- Shaft of a tiller that steers a hand-pumped lift and works its pump.
- Datum: its foot, which stands on a flange, and its axis.
- Grip loops of 25.4 mm tube join its left and right sides, 792 mm up.
- The hand pulls fore and aft with up to 200 N.
- A pull rod runs inside. A control lever, 6.35 mm thick and 14 mm high at its pivot, turns on a 6 mm cross pin 714 mm up and 4 mm right of the axis. It leaves through the left side and swings up 26 degrees; the tube must stop it at both ends.
- A detent block, 27.4 mm across, sits inside above the lever, on a 6 mm pin 767 mm up and also 4 mm right.
- Wet stores, gloved hands.
- 400 a year.

The hand's pull bends the tube most at its foot: 200 N × 792 mm = 158 Nm. A box section with its longer side fore and aft suits that. At 31.75 × 38.1 mm with 2 mm walls it sees about 59 MPa, in S355.

Its 27.75 mm inner width just takes the detent block. The flat sides, about 30 mm wide between the corner radii, give the grip loops a face to be welded to. A round tube would need each loop's end shaped to it.

The tube is sawn to 806 mm, so it ends 14 mm above the loops' centre. One slot is milled through the left wall only, 7.2 mm wide and 28 mm long. Its round ends stop the lever at 0 and 26 degrees. It lies near the grip, where the moment is only 200 N × 78 mm = 16 Nm. Two 6 mm cross holes take the pins. Powder coating covers it.

The model, in OpenSCAD:

```openscad
// Tiller tube.

$fn = 96;

PLATE = 6.35;
STOUT = 7.94;
HEAVY = 12.7;
PIVOT_Z = 362;
SEAT_UP = 26;
TILLER_W = 31.75;
TILLER_D = 38.1;
TILLER_WALL = 2;
TILLER_R = 4;
TILLER_TOP = 1215;
CONTROL_X = 4;
CONTROL_Z = 1123;
CONTROL_H = 14;
CONTROL_PIN = 6;
PULL = 26;
SLOT_W = 7.2;
DETENT_R = 16.6;
BLOCK_PIN = 35;
SEAT_Z = PIVOT_Z + SEAT_UP;
TILLER_Z = SEAT_Z + HEAVY + STOUT;
BLOCK_Z = CONTROL_Z + DETENT_R + 1;
SLOT_END = sqrt(pow(SLOT_W, 2) - pow(PLATE, 2)) / 2;  // the slot's round ends stop the control lever
SLOT = [
    -CONTROL_H / 2 + SLOT_END,
    CONTROL_H / 2 / cos(PULL) + (CONTROL_X + TILLER_W / 2) * tan(PULL) - SLOT_END
];

TILLER_HOLES = [for (z = [CONTROL_Z, BLOCK_Z + BLOCK_PIN]) [CONTROL_X, z - TILLER_Z]];

module rounded_rect(w, h, r) {
    offset(r = r)
        square([w - 2 * r, h - 2 * r], center = true);
}

module box_section(w, h, length, wall, r) {
    linear_extrude(height = length)
        difference() {
            rounded_rect(w, h, r);
            rounded_rect(w - 2 * wall, h - 2 * wall, r - wall);
        }
}

module pin_holes() {
    for (p = TILLER_HOLES)
        translate([p[0], 0, p[1]])
            rotate([90, 0, 0])
                cylinder(h = 2 * TILLER_D, d = CONTROL_PIN, center = true);
}

module slot() {
    hull()
        for (z = SLOT)
            translate([0, 0, CONTROL_Z - TILLER_Z + z])
                rotate([0, -90, 0])
                    cylinder(h = TILLER_W, d = SLOT_W);
}

difference() {
    box_section(TILLER_W, TILLER_D, TILLER_TOP - TILLER_Z, TILLER_WALL, TILLER_R);
    pin_holes();
    slot();
}
```
